- Job: the socket of a 2 inch hose coupling. It screws into a port, holds a gasket and carries two cam arms. 50,000 a year.
- Datum: the gasket's seat, on the axis; heights run toward the mouth.
- Port: ISO 7-1 R2 male thread; passage at least 40 mm.
- Gasket: 66.7 × 50.8 × 6.35 mm. It must stay in when the adapter leaves.
- Adapter: 63.0 mm across; locked, its nose is at 5.35 and its shoulder at 52.
- Pins: two, opposite, 37.7 mm from the axis at height 26; 6.35 mm shank, 27.5 mm long, with a 6.7 mm knurl 7.5 mm long at one end.
- Arms: 11.4 mm wide; lobes enter the socket between heights 15 and 38. Closed, they rest at radius 38.1, height 10.3.
- Safety clip: 2.5 mm wire, 45.6 mm from the axis at height 28.
- Load: 1850 N per pin, 42° outward from the mouthward axis; 5.2 bar.
- Outdoors; water and fertiliser.

Thread, socket, ears and pin holes in one piece, 50,000 times a year, call for injection moulding. Nylon 6 with 30% glass carries the pins: 925 N per ear, on at least 7.1 mm of a 6.3 mm hole, is at most 21 MPa.

The ears are 8 mm thick at the pins, which keeps the 7.5 mm knurl out of the arm's gap. That gap is 12 mm wide, 0.3 mm a side over the arm. Above and below the pin and clip holes the ears are cored to 5.2 mm.

The socket starts at 63.5 mm and opens 0.5° a side to free its core. The band that stops the arms is moulded about 6.3 mm thick; eight slots core the thicker collar, so it cools more evenly.

The gasket's recess, 67.4 mm across, is too deep to strip off a core, so it is turned afterwards. Its edge covers the gasket's rim by 1.6 mm. The mouth ends at height 51, 1 mm short of the adapter's shoulder.

CAD program (FreeCAD, mm):

```python
"""Body. Heights here start at the threaded end and run toward the mouth; the gasket's seat, the brief's datum, is at 31."""

import FreeCAD as App
import Part
from FreeCAD import Vector
from math import atan, cos, degrees, radians, sin, sqrt, tan

LENGTH = 82
COLLAR_D, COLLAR_Z, COLLAR_ROUND = 81.5, 73, 2
WAIST_D = 72
BAND_D, BAND_DRAFT = 76.2, 1.2
BAND_Z0, BAND_Z1 = 27.2, 43
LAND_Z, LEDGE_IN, LEDGE_SLOPE = 41.3, 0.2, 15  # the band is widest at the land, and rounds off into its ledge
EDGE, LOWER_ROUND = 0.8, 0.6  # small rounds and fillets; the lower edges of collar and band
DRAFT, SHOULDER_DRAFT = 0.6, 3
FLOOR_SLOPE, NECK_FILLET = 2, 1.5  # under the band
RIB_FOOT, RIB_X0, RIB_X1 = 22.7, 24.5, 27.8  # flush with the band
RIB_ROUND, RIB_FILLET = 0.5, 0.8
SLOT_W, SLOT_Z, SLOT_ARC, SLOT_PITCH, SLOTS = 1.2, 78.5, 31.5, 33.5, 4  # slots core the collar from below
POCKET_W, POCKET_Z, POCKET_D = 26, 76, 74  # a pocket cores it over each pair of ears
SOCKET_D, SOCKET_DRAFT = 63.5, 0.5
MOUTH_D, MOUTH_LIP, MOUTH_DEPTH = 66, 1, 2  # a short lip, then the entry chamfer
SEAT_Z = 31  # flat gasket seat
RECESS_D, RECESS_H, RECESS_FILLET = 67.4, 6.5, 0.5  # gasket recess
FLOW_D, FLOW_DRAFT = 47, 1
FLARE_D, FLARE_Z = 50, 27  # the flow bore opens out to the gasket
THREAD_D, GAUGE_Z, TAPER = 59.614, 15.9, 1 / 16
PITCH, THREAD_DEPTH, THREAD_ANGLE, TURNS = 25.4 / 11, 1.479, 55, 11
THREAD_L, NECK_D = 23.4, 56.8  # relief under the band
PIVOT_X, PIVOT_Z, PIN_HOLE_D, PIN_MOUTH_D = 37.7, 57, 6.3, 6.7
EAR_Y, EAR_ROOT, EAR_SHOULDER, EAR_TIP = 14, 30, 40, 50
EAR_Z, EAR_H, EAR_TIP_H, EAR_ROUND = 57.9, 33.6, 13.5, 4
PAD_Z0, PAD_Z1 = 52.4, 62  # the ears are 8 thick along the holes, where they bear the pin and guide the arm
GAP_W = 17.6  # above and below this pad their inner faces are cored back
CLIP_X, CLIP_Z, CLIP_D = 45.6, 59, 3.2  # hole for a safety clip
CLIP_BORE_D, CLIP_BORE_DEPTH = 6.8, 2
WINDOW_W, WINDOW_Z0, WINDOW_Z1, WINDOW_ROUND = 12, 45, 70, 1.2

ORIGIN, UP = Vector(0, 0, 0), Vector(0, 0, 1)


def slope(angle):
    return tan(radians(angle))


def rounded(corners, inset=0):
    """The closed outline through the corners, each a point and its radius; an inset draws a convex one inward."""
    arcs = []
    for n, (point, radius) in enumerate(corners):
        back = (corners[n - 1][0] - point).normalize()
        ahead = (corners[(n + 1) % len(corners)][0] - point).normalize()
        half, inward = back.getAngle(ahead) / 2, (back + ahead).normalize()
        point = point + inward * (inset / sin(half))
        radius = max(radius - inset, 0)
        reach = radius / tan(half)
        arcs.append((point + back * reach, point + inward * (radius / sin(half) - radius), point + ahead * reach))
    edges = []
    for (start, middle, end), following in zip(arcs, arcs[1:] + arcs[:1]):
        if start != end:
            edges.append(Part.Arc(start, middle, end).toShape())
        edges.append(Part.LineSegment(end, following[0]).toShape())
    return Part.Wire(edges)


def drafted(corners, way):
    """A solid from the outline through the corners, narrowing along its way."""
    end = rounded(corners, way.Length * slope(DRAFT)).translated(way)
    return Part.makeLoft([rounded(corners), end], True, True)


def revolved(points, rounds={}):
    """The outline through points (radius, height), some of them rounded, turned about the axis."""
    outline = rounded([(Vector(0, point[0], point[1]), rounds.get(point, 0)) for point in points])
    return Part.Face(outline).revolve(ORIGIN, UP, 360)


def on_front(x, d):
    """The point at x on the front of a circle about the axis."""
    return Vector(x, -sqrt(d**2 / 4 - x**2), 0)


def thread_r(z):
    """Radius of the thread's crests at height z."""
    return (THREAD_D + (z - GAUGE_Z) * TAPER) / 2


def band_r(z):
    """Radius of the band at height z."""
    return BAND_D / 2 - (LAND_Z - z) * slope(BAND_DRAFT)


def socket_r(z):
    """Radius of the socket at height z."""
    return SOCKET_D / 2 + (z - SEAT_Z - RECESS_H) * slope(SOCKET_DRAFT)


BAND_FOOT = band_r(BAND_Z0)
SLOT_ANGLES = [side + (n - (SLOTS - 1) / 2) * SLOT_PITCH for side in (90, 270) for n in range(SLOTS)]


def thread_groove():
    """The thread's groove, from below the spigot's end to its neck."""
    z, cone = -PITCH / 2, atan(TAPER / 2)
    root, rise = thread_r(z) - THREAD_DEPTH, THREAD_DEPTH + 0.2
    half = PITCH / 12 + rise * slope(THREAD_ANGLE / 2)
    path = Part.Wire(Part.makeHelix(PITCH / cos(cone), TURNS * PITCH / cos(cone), root, degrees(cone)))
    path.translate(Vector(0, 0, z))
    profile = Part.makePolygon([  # flat crests and roots
        Vector(root, 0, z + PITCH / 12), Vector(root, 0, z - PITCH / 12),
        Vector(root + rise, 0, z - half), Vector(root + rise, 0, z + half), Vector(root, 0, z + PITCH / 12),
    ])
    return path.makePipeShell([profile], True, True)


def barrel():
    """Spigot, band, waist and collar, solid."""
    collar, waist, band, fall = COLLAR_D / 2, WAIST_D / 2, BAND_D / 2, slope(SHOULDER_DRAFT)
    neck = (NECK_D / 2, BAND_Z0 - (BAND_FOOT - NECK_D / 2) * slope(FLOOR_SLOPE))
    ledge = (band - LEDGE_IN, BAND_Z1 - (band - waist) * slope(LEDGE_SLOPE))
    shoulder = (waist, COLLAR_Z - (collar - waist) * fall)
    return revolved([
        (0, 0), (thread_r(0) - EDGE, 0), (thread_r(EDGE), EDGE),
        (thread_r(THREAD_L), THREAD_L), (NECK_D / 2, THREAD_L + THREAD_DEPTH), neck,
        (BAND_FOOT, BAND_Z0), (band, LAND_Z), ledge, (waist, BAND_Z1),
        shoulder, (collar, COLLAR_Z), (collar, LENGTH), (0, LENGTH),
    ], {
        ledge: EDGE, (waist, BAND_Z1): EDGE, shoulder: EDGE,
        (BAND_FOOT, BAND_Z0): LOWER_ROUND, (collar, COLLAR_Z): LOWER_ROUND,
        (collar, LENGTH): COLLAR_ROUND,
        neck: NECK_FILLET,
    })


def passage():
    """The room inside the body: flow bore, socket and mouth."""
    end_r, mouth_z = FLOW_D / 2 + FLARE_Z * slope(FLOW_DRAFT), LENGTH - MOUTH_DEPTH
    return revolved([
        (0, 0), (end_r + EDGE, 0), (end_r, EDGE), (FLOW_D / 2, FLARE_Z), (FLARE_D / 2, SEAT_Z),
        (socket_r(SEAT_Z), SEAT_Z), (socket_r(mouth_z), mouth_z),
        (MOUTH_D / 2, LENGTH - MOUTH_LIP), (MOUTH_D / 2, LENGTH), (0, LENGTH),
    ])


def side_slot(width, z0, z1):
    """A drafted slot between two heights, from outside the ears inward; its sizes hold at the pivot."""
    start = EAR_TIP + 1
    flare = (start - PIVOT_X) * slope(DRAFT)
    y, low, high = width / 2 + flare, z0 - flare, z1 + flare
    corners = [(Vector(start, *point), WINDOW_ROUND + flare) for point in ((-y, low), (y, low), (y, high), (-y, high))]
    return drafted(corners, Vector(EAR_ROOT - 1 - start, 0, 0))


def gap_slots():
    """The room for an arm between its ears: the window, and a wider slot below and above the pads."""
    return [side_slot(WINDOW_W, WINDOW_Z0, WINDOW_Z1),
            side_slot(GAP_W, SEAT_Z + RECESS_H, PAD_Z0), side_slot(GAP_W, PAD_Z1, (POCKET_Z + SLOT_Z) / 2)]


def collar_pocket():
    """The pocket in the collar over one pair of ears; its floor follows the bore."""
    core = Part.makeCylinder(POCKET_D / 2, LENGTH).rotated(ORIGIN, UP, 180)
    return side_slot(POCKET_W, POCKET_Z, SLOT_Z).cut(core)


def collar_slot():
    """One drafted slot in the collar's underside, just outside the band."""
    r0, r1, z0 = BAND_D / 2, BAND_D / 2 + SLOT_W, COLLAR_Z - 1
    draw = (SLOT_Z - z0) * slope(DRAFT)
    ring = revolved([(r0, z0), (r1, z0), (r1 - draw, SLOT_Z), (r0 + draw, SLOT_Z)])
    far = [Vector(2 * r1, side * 2 * r1 * slope(SLOT_ARC / 2), z0) for side in (-1, 1)]
    sector = drafted([(point, 0) for point in (Vector(0, 0, z0), *far)], Vector(0, 0, SLOT_Z - z0))
    return ring.common(sector)


# one ear
ear = [(EAR_ROOT, -EAR_H / 2, 0), (EAR_SHOULDER, -EAR_H / 2, EAR_ROUND), (EAR_TIP, -EAR_TIP_H / 2, EAR_ROUND),
       (EAR_TIP, EAR_TIP_H / 2, EAR_ROUND), (EAR_SHOULDER, EAR_H / 2, EAR_ROUND), (EAR_ROOT, EAR_H / 2, 0)]
body = drafted([(Vector(x, 0, EAR_Z + z), radius) for x, z, radius in ear], Vector(0, -EAR_Y, 0))
outer = min(body.Faces, key=lambda face: face.CenterOfMass.y)
body = body.makeFillet(EDGE, sorted(outer.Edges, key=lambda edge: edge.CenterOfMass.x)[1:])

# the gap for the arm, and the clip hole
window, *reliefs = gap_slots()
for gap in (window, *reliefs):
    body = body.cut(gap)
clip = Vector(CLIP_X, -EAR_Y, CLIP_Z)
body = body.cut(Part.makeCylinder(CLIP_D / 2, EAR_Y, clip, Vector(0, 1, 0)))
body = body.cut(Part.makeCylinder(CLIP_BORE_D / 2, CLIP_BORE_DEPTH, clip, Vector(0, 1, 0)))

# one rib, blended into the waist; its outer flank follows the draw of the mould
crest = [on_front(x, BAND_D) for x in (RIB_X0, RIB_X1)]
foot = [on_front(x, WAIST_D - 0.1) for x in (RIB_FOOT - 2, RIB_FOOT, RIB_X1 + 0.2, RIB_X1 + 2)]
flanks = Part.makePolygon([crest[0], foot[1], foot[0], on_front(RIB_FOOT, SOCKET_D), foot[3], foot[2], crest[1]])
front = Part.Arc(crest[1], on_front((RIB_X0 + RIB_X1) / 2, BAND_D), crest[0]).toShape()
rise = Vector(0, 0, COLLAR_Z + 1 - LAND_Z)
rib = Part.Face(Part.Wire([*flanks.Edges, front])).extrude(rise)
for radius, points in ((RIB_ROUND, crest), (RIB_FILLET, foot[1:3])):
    middles = [point + rise * 0.5 for point in points]
    rib = rib.makeFillet(radius, [edge for edge in rib.Edges
                                  if any(edge.CenterOfMass.distanceToPoint(middle) < 0.001 for middle in middles)])
body = body.fuse(rib.translated(Vector(0, 0, LAND_Z)))

# four of each, on the barrel
body = body.fuse(body.mirror(ORIGIN, Vector(0, 1, 0)))
body = body.fuse(body.mirror(ORIGIN, Vector(1, 0, 0)))
body = body.fuse(barrel())

# thread, bores, the collar's coring, cam windows, pin holes and the gasket's recess
body = body.cut(thread_groove()).cut(passage())
slot, pocket = collar_slot(), collar_pocket()
for angle in SLOT_ANGLES:
    body = body.cut(slot.rotated(ORIGIN, UP, angle))
for angle in (0, 180):
    for tool in (window, pocket):
        body = body.cut(tool.rotated(ORIGIN, UP, angle))
for y in (EAR_Y, -EAR_Y):
    for x in (PIVOT_X, -PIVOT_X):
        mouth, inward = Vector(x, y, PIVOT_Z), Vector(0, -y, 0)
        body = body.cut(Part.makeCylinder(PIN_HOLE_D / 2, EAR_Y, mouth, inward))
        body = body.cut(Part.makeCone(PIN_MOUTH_D / 2, 0, PIN_MOUTH_D / 2 / slope(60 / 2), mouth, inward))
groove = [(0, SEAT_Z), (RECESS_D / 2, SEAT_Z), (RECESS_D / 2, SEAT_Z + RECESS_H), (0, SEAT_Z + RECESS_H)]
body = body.cut(revolved(groove, {(RECESS_D / 2, SEAT_Z): RECESS_FILLET}))

result = body.removeSplitter()
Part.show(result)
```
